A crop-spraying drone has an open tub behind its tank, holding the power board and the battery's socket. Design its cover; 400 a year. It faces sun, spray and washing at -15 to 45 °C.

Datum: centre line (x), aft (y), frame deck (z).
- It rests on walls, 4 mm thick at the deck and 2.8 mm at their tops at z 59, centred on x ±164.5 from y 88.5 to 200, from (±233.5, 314.5) through (±164.5, 314.5) and (±61, 343) to (±57, 374.5), and across the tub at y 88.5 and 374.5.
- The power board stands in a box inside the tub, with walls centred on x ±119, y 195.5 and y 288, tops at z 56.4. A 4 mm foam seal lies on them and on the socket's shoulder at the same height; the cover must press it to 2.6 mm.
- The tank's back stands at y 84, close before the cover. The tank lifts out upward and has 2.5 mm of play fore and aft.
- M4 screws come up through posts ending at z 51, at (±146, 103), (±106, 230), (±130, 308).
- The battery, 238 wide, drops in vertically as far back as y 192. Its head, underside at z 72, plugs onto a 136 x 24 socket centred at y 216, with M4 threads at (±40, 236), z 59.
- The tail arm's fork, 44 wide and up to z 40, leaves through the rear wall by an open notch, 45.8 wide at the top.
- A 74 x 16 lamp faces aft, with M3 screws 64 apart and a lead.

Sun and washing call for ASA, and 400 a year of a shape this size justify an injection mould. The skin is 2.5 mm.

A flat tray lies on the walls at z 59, though by only 0.5 mm at the sides and 0.4 mm at the rear, so the posts carry the cover. Over the power board's box, the tray presses the foam seal from 4 to 2.6 mm. A U-shaped ridge and a tail block rise from the tray; these folds stiffen the thin sheet, and the block's rear face, leaning 3°, carries the lamp. The front is cut out 240 mm wide back to y 193.5, which lets the battery pass. On both sides of the cut-out, the front edge stands at y 87 and the ridge's front face at y 88. The tank's play of 2.5 mm lets its back come to y 86.5, which leaves 0.5 mm; an edge at y 85, only 1 mm behind the tank, would stand 1.5 mm in its way.

Water will stand in the tray, so a kerb 5.5 mm high surrounds the socket's opening. It ends at z 67, 5 mm under the battery's head. Six bosses reach down to the posts at z 51 and take M4 heat-set inserts, so no screw pierces the top there. A lip closes the notch to within 0.5 mm over the fork and 0.9 mm at each side.

Walls are drafted and inside corners rounded by 1 to 1.3 mm. The lamp's holes lie across the mould's opening, so they are drilled afterwards.

The part in CadQuery (millimetres):

```python
"""Rear cover."""

import math
import cadquery as cq

DRAFT = 0.6
SKIN = 2.5
ROOT_R = 1
SKIN_R = 1.3
CLEAR_M3 = 3.4
CLEAR_M4 = 4.5
INSERT_D = 5
BOSS_D = 10.5
BOSS_H = 8
END_PIN = (0, 410, 20)
END_TAIL_W = 44
END_TAIL_H = 40
TUB_H = 59
BATTERY_WELL = (90.5, 193.5)
COVER_POSTS = [(146, 103, 95.5), (106, 230, TUB_H), (130, 308, 80.5)]
TRAY_MARK = (24, 10, 248)  # width, length and y of a shallow recess in the rear cover's tray
TAIL_Y, TAIL_LEAN, TAIL_LAMP_Z, TAIL_LAMP_SCREWS = 378, 3, 80, (-32, 32)
TAIL_LAMP_HOLES = [(0, 6)] + [(x, CLEAR_M3) for x in TAIL_LAMP_SCREWS]
BATTERY_X = 119
PLUG_Y = 216
SOCKET_PLAN = (136, 24)
SOCKET_EARS = (40, 236)
KERB_H = 8


def tan(degrees):
    return math.tan(math.radians(degrees))


def mirrored(half):
    """A whole outline or path from its right half."""
    return half + [(-x, y) for x, y in reversed(half)]


def pairs(places):
    """Each place on the right, and its twin on the left."""
    return [(side * p[0], *p[1:]) for p in places for side in (1, -1)]


def rectangle(x0, x1, y0, y1):
    return [(x0, y0), (x1, y0), (x1, y1), (x0, y1)]


def shifted(points, by):
    """A polygon moved to its left, with mitred corners."""
    corners, out = [cq.Vector(*p) for p in points], []
    for i, p in enumerate(corners):
        before = (p - corners[i - 1]).normalized()
        after = (corners[(i + 1) % len(corners)] - p).normalized()
        mitre = (before + after) * (by / (1 + before.dot(after)))
        out.append((p.x - mitre.y, p.y + mitre.x))
    return out


def drafted(points, z0, z1, draft=DRAFT):
    """A prism on an anticlockwise polygon that narrows from z0 to z1; a negative draft widens it."""
    a = [(*p, z0) for p in points]
    b = [(*p, z1) for p in shifted(points, abs(z1 - z0) * tan(draft))]
    sides = [[a[i - 1], a[i], b[i], b[i - 1]] for i in range(len(a))]
    faces = [cq.Face.makeFromWires(cq.Wire.makePolygon(corners, close=True)) for corners in [a, b] + sides]
    return cq.Workplane(obj=cq.Solid.makeSolid(cq.Shell.makeShell(faces)))


def peg(x, y, z0, z1, d, draft=DRAFT):
    """A drafted round boss or core pin from z0 to z1, d across at z1."""
    height = abs(z1 - z0)
    cone = cq.Solid.makeCone(d / 2 + height * tan(draft), d / 2, height, cq.Vector(x, y, z0), cq.Vector(0, 0, z1 - z0))
    return cq.Workplane(obj=cone)


def insert_room(x, y, z0, z1):
    """The inside of a boss from z0 down to z1 that takes a heat-set insert at z1; a tall one is cored to its foot."""
    seat = z1 + BOSS_H
    room = cq.Workplane("XY", origin=(x, y, z1)).circle(INSERT_D / 2).extrude(BOSS_H)
    return room.union(peg(x, y, seat, z0, 4.2)) if z0 > seat else room


def leaning(a, b, z, lean):
    """The plane through the edge a to b of an anticlockwise outline at height z, leaning in as it rises."""
    along = (cq.Vector(*b) - cq.Vector(*a)).normalized()
    return cq.Vector(*a, z), cq.Vector(along.y, -along.x, tan(lean)).normalized()


def ramp(a, b):
    """The plane along x through two (y, z) points, facing to the left of the way from a to b."""
    return cq.Vector(0, *a), cq.Vector(0, a[1] - b[1], b[0] - a[0]).normalized()


def level(z, way=1):
    return cq.Vector(0, 0, z), cq.Vector(0, 0, way)


def both_sides(planes):
    return planes + [(cq.Vector(-p.x, p.y, p.z), cq.Vector(-n.x, n.y, n.z)) for p, n in planes if abs(n.x) > 1e-9]


def faceted(planes, wall=0.0, open_at=()):
    """What lies behind all the planes, less a wall."""
    solid = cq.Workplane("XY").box(1000, 1000, 1000)
    for point, normal in [(p - n * wall, n) for p, n in planes] + list(open_at):
        solid = solid.cut(cq.Workplane(cq.Plane(point, normal=normal)).rect(4000, 4000).extrude(2000))
    return solid


def inside_corners(body, least=30):
    """The edges at which two faces close in on each other by so many degrees or more."""
    solid = body.solids().val()

    def closes_in(edge):
        faces = edge.ancestors(solid, "Face").Faces()
        if len(faces) != 2:
            return False
        middle = edge.positionAt(0.5)
        a, b = (face.normalAt(middle) for face in faces)
        # a step out of one face and into the other stays in the material only at an inside corner
        return a.getAngle(b) > math.radians(least) and solid.isInside(middle + (a - b) * 0.01)

    return body.edges().filter(closes_in)


def cover_body(wall, floor):
    """The rear cover's U-shaped ridge and tail block, or the room under them."""
    below = [level(floor, -1)]
    edge = [(0, 88), (168, 88), (168, 316), (60, 346)]
    ridge = [leaning(a, b, TUB_H, lean) for a, b, lean in zip(edge, edge[1:], (2, 18, 18))] + [ramp((86, 98), (340, 80))]
    edge = [(122, 0), (122, 290), (58, 315)]
    hollow = [leaning(a, b, TUB_H + SKIN, -20) for a, b in zip(edge, edge[1:])]
    edge = [(0, 306), (61, 306), (62, 344), (58, TAIL_Y), (0, TAIL_Y)]
    tail = [leaning(a, b, TUB_H, lean) for a, b, lean in zip(edge, edge[1:], (5, 3, 3, TAIL_LEAN))]
    tail += [level(106), (cq.Vector(53, 0, 106), cq.Vector(1, 0, 1).normalized())]
    return (
        faceted(both_sides(ridge), wall, below)
        .cut(faceted(both_sides(hollow), -wall))
        .union(faceted(both_sides(tail), wall, below))
    )


COVER_PLAN = [(BATTERY_X + 1, 87), (169, 87), (169, 182), (238, 240), (238, 319), (165.5, 319), (65, 347), (61, TAIL_Y + 1)]  # the tank's play brings its back to y 86.5
COVER_FRONT = [(BATTERY_X + 1, BATTERY_WELL[1])]


def round_socket(by):
    w, length = SOCKET_PLAN
    return rectangle(-w / 2 - by, w / 2 + by, PLUG_Y - length / 2 - by, PLUG_Y + length / 2 + by)


def make_rear_cover():
    w, length, y = TRAY_MARK
    bosses = [(px, py, pz, TUB_H - BOSS_H) for px, py, pz in pairs(COVER_POSTS)]

    cover = drafted(mirrored(COVER_FRONT + COVER_PLAN), TUB_H, TUB_H + SKIN, 1)
    cover = cover.union(cover_body(0, TUB_H + 1))
    cover = cover.union(drafted(round_socket(1 + SKIN), TUB_H + SKIN, TUB_H + KERB_H, 1))  # a kerb keeps the tray's water from the socket
    cover = inside_corners(cover).fillet(ROOT_R)

    cover = cover.cut(cover_body(SKIN, TUB_H - 1))
    cover = inside_corners(cover).fillet(SKIN_R)

    for boss in bosses:
        cover = cover.union(peg(*boss, BOSS_D))
    cover = inside_corners(cover).fillet(ROOT_R)

    tail_wall = rectangle(-END_TAIL_W / 2, END_TAIL_W / 2, TAIL_Y - 1 - SKIN / 2, TAIL_Y - 1 + SKIN / 2)
    cover = cover.union(drafted(tail_wall, TUB_H, END_PIN[2] + END_TAIL_H / 2 + 0.5))  # closes the notch over the fork

    for boss in bosses:
        cover = cover.cut(insert_room(*boss))

    socket = drafted(round_socket(0.7), TUB_H, TUB_H + KERB_H, -1).edges("not #Z").fillet(SKIN_R)
    ears = cq.Workplane("XY", origin=(0, 0, TUB_H)).pushPoints(pairs([SOCKET_EARS])).circle(CLEAR_M4 / 2).extrude(SKIN)
    cover = cover.cut(socket).cut(ears)

    cover = cover.cut(drafted(rectangle(-w / 2, w / 2, y - length / 2, y + length / 2), TUB_H + SKIN, TUB_H + SKIN - 0.6, 10))

    tail_lamp = cq.Plane(
        origin=(0, TAIL_Y - (TAIL_LAMP_Z - TUB_H) * tan(TAIL_LEAN), TAIL_LAMP_Z),
        xDir=(1, 0, 0),
        normal=(0, 1, tan(TAIL_LEAN)),
    )
    for x, d in TAIL_LAMP_HOLES:
        cover = cover.cut(cq.Workplane(tail_lamp).center(x, 0).circle(d / 2).extrude(4, both=True))
    return cover


result = make_rear_cover()
```
